- The load-bearing ply of a rolling diaphragm in an air spring. Nitrile is moulded onto it afterwards, to 1 mm in total; the rubber only has to seal.
- It must enter the mould already shaped, and lie on the side away from the air.
- Datum: the piston's underside, z = 0, on the axis. The ply follows this underside, a 4 mm edge radius and the piston's side, which flares at 8° from 68.8 mm diameter. It then folds over into a 94 mm cylinder, turns outward round a 2 mm lip and ends flat at z = 30.
- The rubber has a 3 mm bead along each edge, from 52 to 58 mm and from 113 to 119 mm diameter. These beads are clamped and must hold the ply.
- Air pressure up to 0.7 MPa. The fold's radius grows to 4.6 mm as the piston rises 16 mm.
- It flexes whenever the table moves, at 5 to 40 °C.
- 400 a year.

Tension in the fold is pressure times radius: 0.7 MPa × 4.6 mm = 3.2 N/mm. On a 0.25 mm ply that is about 13 MPa, a load for a woven cloth and not for soft rubber. A thin ply also bends easily, and leaves 0.75 mm of the thickness for the rubber that seals.

I use polyester weave, dipped so that the nitrile bonds to it. Polyester can be set by heat: a flat disc is drawn hot over a form of the fold, keeps that shape when cool, and is then trimmed. A flat disc laid in the mould would wrinkle in the deep fold.

The ply runs from 55 to 116 mm diameter, which is the middle of each bead. Both cut edges are thus buried in rubber and gripped where the beads are clamped. If the ply stopped short of them, the rubber alone would carry the pull there.

The fold's outer radius is about 4 mm, which fills the gap between piston and cylinder with the piston down.

The model, in build123d:

```python
"""Diaphragm fabric. One ply of woven polyester bears the pressure. It lies on the side away from the air, and ends inside both beads"""

from math import cos, radians, sin, tan
from build123d import *

FLANGE_T = 12
FLANGE_Z = 523
ROOF_Z = FLANGE_Z + FLANGE_T
ROOF_T = 8
CLAMP_Z = ROOF_Z + ROOF_T
CYLINDER_D, PISTON_D, PISTON_TAPER = 94, 79.5, 8  # the taper stiffens a spring in step with its load, which steadies a tall payload
RECESS_H = 4
CLAMP_LIP_R = 2
DIAPHRAGM_T = 1
DIAPHRAGM_D = 119
DIAPHRAGM_HOLE = 52
FABRIC_T = 0.25
BEAD = 3
PISTON_Z = 510
PISTON_H = 38
PISTON_EDGE_R = 4
PISTON_FOOT_R = PISTON_D / 2 - PISTON_H * tan(radians(PISTON_TAPER))
FOLD_Z = CLAMP_Z - RECESS_H + DIAPHRAGM_T + CLAMP_LIP_R  # the piston rocks about the middle of the diaphragm's fold


def fold_section(t, inner, outer):
    """A layer t thick under the diaphragm's outer face, between two diameters."""
    bore, fold_z, taper = CYLINDER_D / 2, FOLD_Z - PISTON_Z, radians(PISTON_TAPER)
    corner, rim = PISTON_FOOT_R - PISTON_EDGE_R * tan(radians(45 - PISTON_TAPER / 2)), fold_z - CLAMP_LIP_R
    fold_r = ((bore - PISTON_FOOT_R) * cos(taper) - fold_z * sin(taper)) / (1 + cos(taper))
    with BuildSketch(Plane.XZ) as section:
        with BuildLine():
            Polyline((corner, -t), (inner / 2, -t), (inner / 2, 0), (corner, 0))
            for side in (0, t):
                edge = CenterArc((corner, PISTON_EDGE_R), PISTON_EDGE_R + side, 270, 90 - PISTON_TAPER)
                fold = CenterArc((bore - fold_r, fold_z), fold_r - side, 0, 180 - PISTON_TAPER)
                Line(edge @ 1, fold @ 1)
                CenterArc((bore + CLAMP_LIP_R, fold_z), CLAMP_LIP_R + side, 180, 90)
            Polyline((bore + CLAMP_LIP_R, rim - t), (outer / 2, rim - t), (outer / 2, rim), (bore + CLAMP_LIP_R, rim))
        make_face()
    return section.sketch


section = fold_section(FABRIC_T, DIAPHRAGM_HOLE + BEAD, DIAPHRAGM_D - BEAD)
with BuildPart() as fabric:
    revolve(section, Axis.Z)

result = fabric.part
```
